Two of these hold a drone's landing legs under its hub, which makes 600 a year.

Take as datum the point where the leg's axis meets the underside of the hub's 2 mm plate. The leg is a thin-walled tube, 12 mm outside, leaning outward 25 degrees from the vertical. Its upper end stops 9.1 mm down the axis. It has a 2.7 mm hole running fore and aft, 27 mm down the axis. The plate has four 2.7 mm holes, 11 mm inboard and outboard of the datum and 12 mm fore and aft. M2.5 x 6 screws come through them from above.

The worst landing pushes up with 53 N at the skid, 128 mm outboard of the datum. The leg must not work loose, yet must be replaceable in the field with a hex key and a spanner.

The landing puts 53 x 0.128 = 6.8 N m on the joint. I mill the bracket from one piece of 6061, a flange with a leaning socket.

The flange is 33 x 32 x 4 mm and tapped M2.5 right through, so the 6 mm screws use its full thickness. Tipping about its outboard edge, it pulls on the two inboard screws with 53 x (128 - 16.5) / 27.5 = 215 N, or about 107 N each.

The socket is 16 mm wide and reaches 34 mm down the leg's axis. Its 12.06 mm bore ends at 9.1 mm, so it seats 25 mm of tube and leaves a wall of 2 mm. A 1 mm slit, 21 mm deep, lets the cross bolt at 27 mm squeeze the bore onto the tube. The same bolt passes through the leg and pins it. Undoing that one bolt frees the leg. The inboard and outboard roots under the flange, which the landing bends, have 3.2 mm radii; the fore and aft ones are sharp.

CAD program (FreeCAD, mm):

```python
"""Leg bracket. Its origin is where the leg's axis meets the lower plate."""

import math
import FreeCAD as App
import Part
from FreeCAD import Vector

PLATE = 2
HUB_GAP = 22
HUB_Z = 297.5  # midway between the plates
LOWER_TOP = HUB_Z - HUB_GAP / 2
LOWER_Z = LOWER_TOP - PLATE
M25 = 2.5
M25_CLEAR = 2.7
LEAD_IN = 0.3
POCKET_R = 3.2
SEAT_PLAY = 0.06
LEG_D = 12
LEG_L = 286
SPLAY = 25
FOAM_D = 21
SKID_Z = FOAM_D / 2
LEG_SPAN = (LOWER_Z - SKID_Z) / math.cos(math.radians(SPLAY))
TEE_FLOOR = 7.2
BRACKET_BORE = LEG_D + SEAT_PLAY
FLANGE_L, FLANGE_W, FLANGE_T, FLANGE_SCREWS = 33, 32, 4, (22, 24)
BRACKET_W, BRACKET_L, BRACKET_BOLT, BRACKET_SLIT, BRACKET_SLIT_L = 16, 34, 27, 1, 21
BRACKET_FLOOR = LEG_SPAN - TEE_FLOOR - LEG_L


def turned(x, y, angle):
    """The point (x, y) turned about the origin."""
    c, s = math.cos(math.radians(angle)), math.sin(math.radians(angle))
    return x * c - y * s, x * s + y * c


def corners(width, length):
    return [(i * width / 2, j * length / 2) for i in (-1, 1) for j in (-1, 1)]


def nearest(shape, *points):
    return [min(shape.Edges, key=lambda e: e.CenterOfMass.distanceToPoint(p)) for p in points]


def along(across, down):
    x, z = turned(across, -down, SPLAY)
    return Vector(x, 0, z)


# z runs from the mouth up into the bracket
mouth = App.Placement(along(0, BRACKET_L), App.Rotation(Vector(0, 1, 0), -SPLAY))
tips = [along(s * BRACKET_W / 2, BRACKET_L) for s in (-1, 1)]
roots = [Vector(p.x + (p.z + FLANGE_T) * math.tan(math.radians(SPLAY)), 0, -FLANGE_T) for p in tips]

side = Part.makePolygon([
    tips[0], tips[1], roots[1],
    Vector(FLANGE_L / 2, 0, -FLANGE_T), Vector(FLANGE_L / 2, 0, 0),
    Vector(-FLANGE_L / 2, 0, 0), Vector(-FLANGE_L / 2, 0, -FLANGE_T),
    roots[0], tips[0],
])
side.translate(Vector(0, -BRACKET_W / 2, 0))
bracket = Part.Face(side).extrude(Vector(0, BRACKET_W, 0))
bracket = bracket.makeFillet(POCKET_R, nearest(bracket, *roots))
bracket = bracket.makeFillet(1, nearest(bracket, *tips))

flange = Part.makeBox(FLANGE_L, FLANGE_W, FLANGE_T, Vector(-FLANGE_L / 2, -FLANGE_W / 2, -FLANGE_T))
bracket = bracket.fuse(flange).removeSplitter()
for x, y in corners(*FLANGE_SCREWS):
    bracket = bracket.cut(Part.makeCylinder(M25 / 2, FLANGE_T, Vector(x, y, -FLANGE_T)))

bore = Part.makeCylinder(BRACKET_BORE / 2, BRACKET_L - BRACKET_FLOOR)
lead_in = Part.makeCone(BRACKET_BORE / 2 + LEAD_IN, BRACKET_BORE / 2, LEAD_IN)
# clamping slit
slit = Part.makeBox(2 * BRACKET_W, BRACKET_SLIT, BRACKET_SLIT_L, Vector(-BRACKET_W, -BRACKET_SLIT / 2, 0))
for tool in (bore, lead_in, slit):
    bracket = bracket.cut(tool.transformed(mouth.toMatrix()))

bolt = Part.makeCylinder(M25_CLEAR / 2, 2 * BRACKET_W, along(0, BRACKET_BOLT) - Vector(0, BRACKET_W, 0), Vector(0, 1, 0))
bracket = bracket.cut(bolt)

result = bracket.removeSplitter()
Part.show(result)
```
